Design the large gear on a robot's column axis. A motor pinion drives it, and it turns the hollow input sleeve of a reducer while cables pass through the middle. Heights are from the sleeve's seat.

- Sleeve: a flat seat of 138 mm diameter with six M6 threads, 11.8 deep, on a 122 mm circle. Its spigot is 99.96 mm across and stands 10 high.
- Bearing 80 × 100 × 10 on a fixed tube; its outer ring turns with the gear, from 10 to 20 mm.
- Pinion: 21 teeth, module 2.5, 20° pressure angle, 25 wide from −2 to 23 mm, at 157.5 mm centres.
- A fixed ceiling lies at 32 mm.
- 225 N m at the gear, reversing, at 600 rpm in oil.
- Yearly need: 300.

Centres of 157.5 mm with a 21-tooth pinion of module 2.5 leave 105 teeth, and a tip circle of 267.5 mm.

One bore does two jobs. Its first 10 mm centre the gear on the sleeve's spigot and the next 10 hold the bearing, so the two run true to each other. It is ground to 99.98 mm: 0.02 loose on the spigot and 0.02 tight on the bearing ring. That makes the gear 20 mm wide, inside the pinion's 25.

The tooth force is 225 / 0.131 = 1.7 kN, about 80 MPa at the root. 42CrMo4 takes this, and induction hardening of the teeth distorts a wide thin ring less than case-hardening it whole.

Six plain 6.6 mm holes take M6 screws. Their heads stand 6 mm high and clear the ceiling by another 6, so no counterbores are needed. The blank is turned from a ring, drilled and hobbed.

The part in build123d (millimetres):

```python
"""Centre gear."""

import math
from typing import NamedTuple
from build123d import *

CLEAR = {3: 3.4, 4: 4.5, 5: 5.5, 6: 6.6, 8: 9, 10: 11, 12: 13.5, 16: 17.5, 24: 26}
LEAD = 0.5
REAMER_SHORT = 0.6
RING_TIGHT = 0.02
CENTRE_TEETH = 105
A1_MODULE = 2.5
X = Vector(1, 0, 0)
Z = Vector(0, 0, 1)


def frame(origin, z=Z, x=X):
    return Plane(origin, x_dir=x, z_dir=z).location


def top(z):
    return Pos(0, 0, z)


def under(z):
    return frame((0, 0, z), -Z)


def turn(angle):
    return Rot(0, 0, angle)


def polar(radius, angle, about=(0, 0)):
    return about[0] + radius * math.cos(math.radians(angle)), about[1] + radius * math.sin(math.radians(angle))


def circle_of(d, count, start=0):
    return [polar(d / 2, start + 360 * k / count) for k in range(count)]


def spots(place, points, z=0):
    return [place * Pos(x, y, z) for x, y in points]


def outline(corners):
    """A sketch through corners (x, y), or (x, y, radius) where they are rounded."""
    with BuildSketch() as sketch:
        Polygon(*[c[:2] for c in corners], align=None)
        for corner in corners:
            if len(corner) == 3:
                fillet(sketch.vertices().sort_by_distance((*corner[:2], 0))[0], corner[2])
    return sketch.sketch


def disc(d, at=(0, 0)):
    with BuildSketch() as sketch:
        with Locations(at):
            Circle(d / 2)
    return sketch.sketch


def prism(sketch, place, z0, z1):
    with BuildPart() as part:
        extrude(place * top(z0) * sketch, z1 - z0, dir=place.z_axis.direction)
    return part.part


def spun(profile, place=Location()):
    """A body of revolution about z, through corners (radius, z) or (radius, z, fillet)."""
    with BuildPart() as part:
        revolve(Plane.XZ * outline(profile), Axis.Z)
    return place * part.part


def stepped(start, steps, way, lead_in, nose=()):
    """Corners (radius, z) of diameters [(d, up to z), ...] with a lead-in (depth, length) on each edge that stands out; way is 1 outside and -1 in a bore."""
    points, z0 = [], start
    for k, (d, z1) in enumerate(steps):
        for j, z, inward in ((k - 1, z0, 1), (k + 1, z1, -1)):
            rise = way * (d - steps[j][0]) / 2 if 0 <= j < len(steps) else math.inf
            deep, long = nose[1:] if nose and nose[0] == z else lead_in
            points += [(d / 2 - way * deep, z), (d / 2, z + inward * long)][::inward] if d and long and rise > deep else [(d / 2, z)]
        z0 = z1
    return points


class Turned(NamedTuple):
    """A turned blank about z: steps (d, up to z) outside and inside, and grooves (d, from z, width) outside and in the bore; a ramp (depth, length) is a lead-in for a seal on every edge, a nose on one."""
    start: float
    outside: list
    inside: list = ()
    grooves: list = ()
    lead: float = LEAD
    bore_grooves: list = ()
    ramp: tuple = ()
    bore_ramp: tuple = ()
    nose: tuple = ()

    def contours(self):
        outer, inner = (ramp or (self.lead, self.lead) for ramp in (self.ramp, self.bore_ramp))
        return stepped(self.start, self.outside, 1, outer, self.nose), stepped(self.start, self.inside or [(0, self.outside[-1][1])], -1, inner)

    def solid(self):
        outer, inner = self.contours()
        with BuildPart() as part:
            add(spun(outer + inner[::-1]))
            for d, z, wide in self.grooves:
                add(spun([(d / 2, z), (d, z), (d, z + wide), (d / 2, z + wide)]), mode=Mode.SUBTRACT)
            for d, z, wide in self.bore_grooves:
                add(prism(disc(d), top(z), 0, wide), mode=Mode.SUBTRACT)
        return part.part


def under_size(d):
    """The stock drill before a reamer."""
    return round(d - 0.25, 1) if d < 13 else math.ceil((d - 0.55) * 2) / 2


class Drilled(NamedTuple):
    on: Location
    at: list
    d: float
    depth: float
    kind: str = "drill"  # or "flat" for a counterbore, or "ream"

    def cutters(self):
        r = self.d / 2
        if self.kind == "ream":
            drill, deep = under_size(self.d), self.depth + REAMER_SHORT
            hole = spun([(0, -deep - 0.18 * drill), (drill / 2, -deep), (drill / 2, -self.depth), (r, -self.depth), (r, -LEAD), (r + LEAD, 0), (0, 0)])
        else:
            hole = spun([(0, -self.depth - 0.18 * self.d * (self.kind == "drill")), (r, -self.depth), (r, 0), (0, 0)])
        return [place * hole for place in spots(self.on, self.at)]


def machine(features):
    """Cuts the features out of the part that is being built."""
    if features:
        add([cutter for feature in features for cutter in feature.cutters()], mode=Mode.SUBTRACT)


def gear(teeth, module, backlash=0.12):
    """Involute teeth of 20 degrees, with a tooth on +x."""
    pitch = teeth * module / 2
    base, tip, root = pitch * math.cos(math.radians(20)), pitch + module, pitch - 1.25 * module
    involute = lambda r: math.degrees(math.tan(a := math.acos(min(base / r, 1))) - a)
    half = lambda r: 90 / teeth - math.degrees(backlash / 2 / pitch) + involute(pitch) - involute(r)
    foot = max(base, root)
    radii = (foot, (foot + tip) / 2, tip)
    with BuildLine() as tooth:
        for side in (-1, 1):
            ThreePointArc(*[polar(r, side * half(r)) for r in radii])
            if foot > root:
                Line(polar(root, side * half(foot)), polar(foot, side * half(foot)))
        ThreePointArc(*[polar(tip, side * half(tip)) for side in (-1, 0, 1)])
        Line(polar(root, half(foot)), polar(root, 360 / teeth - half(foot)))
    with BuildSketch() as sketch:
        make_face([turn(360 * k / teeth) * edge for k in range(teeth) for edge in tooth.edges()])
    return sketch.sketch


def turned(blank, cuts=(), teeth=None):
    """A turned blank with its milled features, and its teeth (count, module, from z, to z)."""
    with BuildPart() as part:
        add(blank.solid())
        machine(cuts)
        if teeth:
            count, module, z0, z1 = teeth
            add(prism(disc(module * (count + 6)), top(0), z0, z1) - prism(gear(count, module), top(0), z0, z1), mode=Mode.SUBTRACT)
    return part.part


CENTRE_GEAR_WIDE = 20
CENTRE_SCREWS = circle_of(122, 6)
CENTRE_GEAR = (Turned(0, [(A1_MODULE * (CENTRE_TEETH + 2), CENTRE_GEAR_WIDE)], [(100 - RING_TIGHT, CENTRE_GEAR_WIDE)]), [Drilled(under(0), CENTRE_SCREWS, CLEAR[6], CENTRE_GEAR_WIDE + 1)], (CENTRE_TEETH, A1_MODULE, 0, CENTRE_GEAR_WIDE))

result = turned(*CENTRE_GEAR)
```
